Inside a toy dog's body, a link pushes and pulls 2.5 mm each way, and this lever must turn that into about 12° of leg swing each way, 1.4 times a second.

Depths are from the toy's middle plane outward, along the hip axis. The body gives an ABS bore from 21.0 to 29.5, which narrows outward with 0.8° of draft a side, from Ø8.74 to Ø8.51. The link lies at 19.0 to 20.9 with a Ø3.7 eye. The leg sits outside, with its base at 29.7 and a floor at 35, through which a 2.3 x 8 mm screw comes; the lever must turn the leg without slip. During assembly, a fixed Ø5.6 spigot from 16.8 to 21.5 on the axis has to carry the lever on one side of the toy.

A child can twist the leg with 0.45 N m, or push the paw outward with 70 N, 43 mm below the axis. A ring on the body lies 0.2 mm behind the leg's skirt, 13 mm from the axis, and stops the leg from tipping. We use 400,000 a year, one shape for left and right.

Arm length comes first: 2.5/sin 12° = 12 mm. At full swing the twist can load the link's pin with about 42 N. At Ø3.5 and 1 mm from the plate, it sees about 10 MPa.

Acetal runs well in an ABS bore. The sleeve is Ø8.6 at the plate and tapers like the bore, with 0.2 mm of play all along. It is hollow to depth 26.8, Ø6.2 at the mouth, which fits the spigot and leaves a 1.2 mm wall for moulding. The wall is thicker at the collar, 2.3 mm, and round the screw's pilot, 3.3 mm, and may sink there. In torsion that tube sees 450/91 = 5 MPa.

Beyond the sleeve stands a key, Ø7.4 with flats 4.8 mm apart, up to depth 35. A Ø1.9 pilot in its end takes the screw.

The plate is 2 mm thick. A Ø10.8 collar at its root ends 0.1 mm short of the body's wall, so an outward pull lands on the wall and not on the link.

A push on the paw also tips the leg. Its skirt lands on the ring 13 mm above the axis, and the collar's edge on the wall 5 mm below it. That takes 0.3/18, or 1.0° of tilt; the sleeve's play allows 0.2/8.5, or 1.3°, so the sleeve doesn't bind first. The collar takes 70 x (43 + 13)/(13 + 5) = 218 N. In the key this gives 218 x 5/35 = 31 MPa of bending and 218/30 = 7 MPa of pull. Acetal yields at about 65 MPa, so 38 MPa holds.

The part in CadQuery (millimetres):

```python
"""Rear lever."""

import math
import cadquery as cq

DRAFT = 0.8
GAP = 0.1  # round a piece that only sits in its place
PLAY = 0.2  # on the diameter of a running fit
WALL = 1.6
RING_SEAT = 22.6
HIP_WALL = RING_SEAT - WALL
HUB_BASE = 29.7
HUB_FLOOR = 35
PILOT_D = 1.9
CRANK_PIN_D = 6
CRANK_PIN_END = 26.4
LEVER_FACE = 16.9
LEVER_THICK = 2
LEVER_WIDTH = 9.6
SLEEVE_D, KEY_D, KEY_FLATS = 8.6, 7.4, 4.8
REAR_ARM = 12
ARM_PIN_D = 3.5


def peg(at, d, start, end, draft=DRAFT):
    """A round along Z, d across at start, that narrows toward end by draft (or widens, if that is negative)."""
    length = abs(end - start)
    cone = cq.Solid.makeCone(
        d / 2,
        d / 2 - length * math.tan(math.radians(draft)),
        length,
        cq.Vector(at[0], at[1], start),
        cq.Vector(0, 0, math.copysign(1, end - start)),
    )
    return cq.Workplane(obj=cone)


def lead_in(at, d, mouth, way=1):
    """The chamfer at a hole's mouth; way is the direction of the hole along Z."""
    return peg(at, d + 0.8, mouth - 0.1 * way, mouth + 0.5 * way, 45)


def pilot(at, mouth, end):
    return peg(at, PILOT_D, mouth, end).union(lead_in(at, PILOT_D, mouth, math.copysign(1, end - mouth)))


def pin(at, d, root, tip, lead=0.35):
    """A drafted pin with a chamfered tip."""
    return peg(at, d, root, tip).faces(">Z").edges().chamfer(lead)


def leg_key(gap=0):
    """The double flat by which a lever turns its leg."""
    flats = (
        cq.Workplane("XY", origin=(0, 0, HUB_BASE - 1))
        .rect(KEY_FLATS + gap, 2 * KEY_D)
        .extrude(HUB_FLOOR - HUB_BASE + 1, taper=DRAFT)
    )
    return peg((0, 0), KEY_D + gap, HUB_BASE - 1, HUB_FLOOR).intersect(flats)


def hip_lever(plate):
    """A lever's plate with the sleeve and the key that carry a leg; Y is up the lever."""
    return (
        plate
        .union(pin((0, 0), SLEEVE_D, LEVER_FACE + LEVER_THICK, HUB_BASE - GAP))
        .union(leg_key())
        .faces(">Z").edges().chamfer(0.3)
        .cut(peg((0, 0), CRANK_PIN_D + PLAY, LEVER_FACE, CRANK_PIN_END + 0.4))
        .cut(lead_in((0, 0), CRANK_PIN_D + PLAY, LEVER_FACE))
        .cut(pilot((0, 0), HUB_FLOOR, CRANK_PIN_END))
    )


def lever_plate(length, eye_d):
    eye = cq.Workplane("XY", origin=(0, 0, LEVER_FACE)).circle(eye_d / 2).extrude(LEVER_THICK)
    arm = (
        cq.Workplane("XY", origin=(0, 0, LEVER_FACE))
        .center(0, length / 2)
        .slot2D(length + LEVER_WIDTH, LEVER_WIDTH, 90)
        .extrude(LEVER_THICK)
    )
    return eye.union(arm)


top = HIP_WALL - GAP
collar = (
    cq.Workplane("XY", origin=(0, 0, LEVER_FACE + 1))
    .circle((SLEEVE_D + 2.2) / 2)
    .circle((SLEEVE_D - 1) / 2)
    .extrude(top - LEVER_FACE - 1)
)
lever = (
    hip_lever(lever_plate(REAR_ARM, SLEEVE_D + 2.8))
    .union(collar)
    .union(pin((0, REAR_ARM), ARM_PIN_D, LEVER_FACE + LEVER_THICK, top))
)

result = lever
```
